Design the insulator that holds two charging contacts on the back of a mobile robot. It sits on a steel service panel; measure from the panel's outer face and the middle of the contact pair.

- The contacts are brass studs 28 mm apart on a level line. Each has an 18 mm head, 4 mm thick, then an 8 mm shank 22 mm long, then an M5 thread 18 mm long.
- The heads' faces must stand 30 mm from the panel to meet the dock.
- The panel has an opening 50 × 20 mm behind the contacts, and two 3.4 mm holes 16 mm above and below the middle.
- 25.6 V at 7 A; neither contact may touch the panel.
- Docking can press on the pair with 160 N.
- The surrounding window is 196 × 56 mm.
- Indoor use, 150 a year.

The part has to insulate, keep the spacing and take the docking push. A block of PA12 printed from powder does all three without a tool. It is 56 × 42 mm with 8 mm corners, and 26 mm deep, which with the 4 mm heads gives the 30 mm.

Each stud sits in an 8.3 mm bore that narrows to 5.4 mm for the last 3.5 mm. The shank ends 0.5 mm short of that step, so the head always seats on the front face. Its ring of about 200 mm² takes 80 N at 0.4 MPa. The thread comes out through the panel's opening, where a nut pulls it tight against the block and stays clear of the steel.

The heads are 10 mm apart, with 5 mm of nylon beyond them. Two blind 2.3 mm holes, 10 mm deep, take tapping screws from behind, so no screw shows at the live face.

The part in FreeCAD (millimetres):

```python
"""Contact block."""

import FreeCAD as App
import Part
from FreeCAD import Vector

SERVICE_WINDOW = (0, 144, 196, 56, 12)
PANEL_Z = SERVICE_WINDOW[1]
CONTACT_X = 14
BLOCK_DEPTH = 26
BLOCK_SCREWS = [(0, PANEL_Z + 16), (0, PANEL_Z - 16)]
SIDES = (1, -1)  # left, right, as seen from the dock


def holes(d, points, start, end, axis="Z"):
    """Cylinders along an axis, at points given in the two other coordinates."""
    k = "XYZ".index(axis)
    direction = (Vector(1, 0, 0), Vector(0, 1, 0), Vector(0, 0, 1))[k]
    return [Part.makeCylinder(d / 2, end - start, Vector(*p[:k], start, *p[k:]), direction) for p in points]


def opening(size, front, back):
    """A rounded rectangle (x, z, width, height, radius) run along y."""
    x, z, width, height, radius = size
    box = Part.makeBox(width, back - front, height, Vector(x - width / 2, front, z - height / 2))
    corners = [e for e in box.Edges if abs(e.Vertexes[0].Y - e.Vertexes[1].Y) > 1e-6]
    return box.makeFillet(radius, corners)


contacts = [(s * CONTACT_X, 0) for s in SIDES]
insulator = opening((0, 0, 56, 42, 8), 0, BLOCK_DEPTH)
insulator = insulator.cut(holes(8.3, contacts, 3.5, BLOCK_DEPTH, "Y"))
insulator = insulator.cut(holes(5.4, contacts, 0, BLOCK_DEPTH, "Y"))
insulator = insulator.cut(holes(2.3, [(x, z - PANEL_Z) for x, z in BLOCK_SCREWS], 0, 10, "Y"))

result = insulator.removeSplitter()
Part.show(result)
```
